- Hinge pin between a robot's upper arm and wrist. Distances are from the arm's middle.
- Wrist: two lugs, each from 58 to 122 out, bored 68 in line. The pin goes in from the near side and must not turn in the wrist.
- Arm: two taper roller bearings of 40 bore, whose inner rings end at ±46; seals with 50 mm lips between 47 and 55.
- Far side: a separate sleeve on a 40 mm shaft fills the space from the bearing to 100 out. A lock nut M40 x 1.5, 9 wide, tightens against it.
- A cap's spigot reaches in to 116 on the far side.
- Load: up to 8 kN on one bearing at rest, taken as 12 kN in motion.
- Hosed down; its near end is in view.
- 1,000 a year.

The pin enters from the near side, so its diameters fall step by step toward the far end: 90, 68.08, 50 and 40 mm. The piece is turned from tempered 42CrMo4 bar, which gives a firm press seat and a sound thread.

The 68.08 mm part grips the near lug over its full depth and keeps the pin from turning. A head 90 mm across and 6 mm thick stops it at the lug's face and closes the bore. Next comes 50 mm for the near seal's lip; its shoulder, at 46, backs the first bearing. From there 40 mm runs through both bearings and the sleeve.

The M40 x 1.5 thread starts at 96 and ends with the shaft at 112, which takes the whole nut and stays 4 mm clear of the cap.

Bending is small: 12 kN x 21.5 mm on a 40 mm section gives 41 MPa. The bearings set the size.

The part in CadQuery (millimetres):

```python
"""Wrist shaft."""

import cadquery as cq

TIGHT = 0.04  # a press fit between made pieces
HUB_BEARING_BORE, HUB_BEARING_OD, HUB_BEARING_WIDTH = 40, 68, 19
HUB_SEAL_BORE = 50

TIP_HALF = 55
TIP_CUP = 27
WRIST_LUG = (58, 122)
TIP_CONE = TIP_CUP + HUB_BEARING_WIDTH
WRIST_END = -112

chamfer = 1
bearing_r = HUB_BEARING_BORE / 2
seal_r = HUB_SEAL_BORE / 2
lug_r = HUB_BEARING_OD / 2 + TIGHT
flange_r = 90 / 2
seal_end = TIP_HALF + 2
flange_start = WRIST_LUG[1]
flange_end = flange_start + 6

# (radius, z) along the outside, with a chamfer on every edge that stands out
outline = [
    (0, WRIST_END),
    (bearing_r - chamfer, WRIST_END),
    (bearing_r, WRIST_END + chamfer),
    (bearing_r, TIP_CONE),
    (seal_r - chamfer, TIP_CONE),
    (seal_r, TIP_CONE + chamfer),
    (seal_r, seal_end),
    (lug_r - chamfer, seal_end),
    (lug_r, seal_end + chamfer),
    (lug_r, flange_start),
    (flange_r - chamfer, flange_start),
    (flange_r, flange_start + chamfer),
    (flange_r, flange_end - chamfer),
    (flange_r - chamfer, flange_end),
    (0, flange_end),
]

result = cq.Workplane("XZ").polyline(outline).close().revolve(360, (0, 0, 0), (0, 1, 0))
```
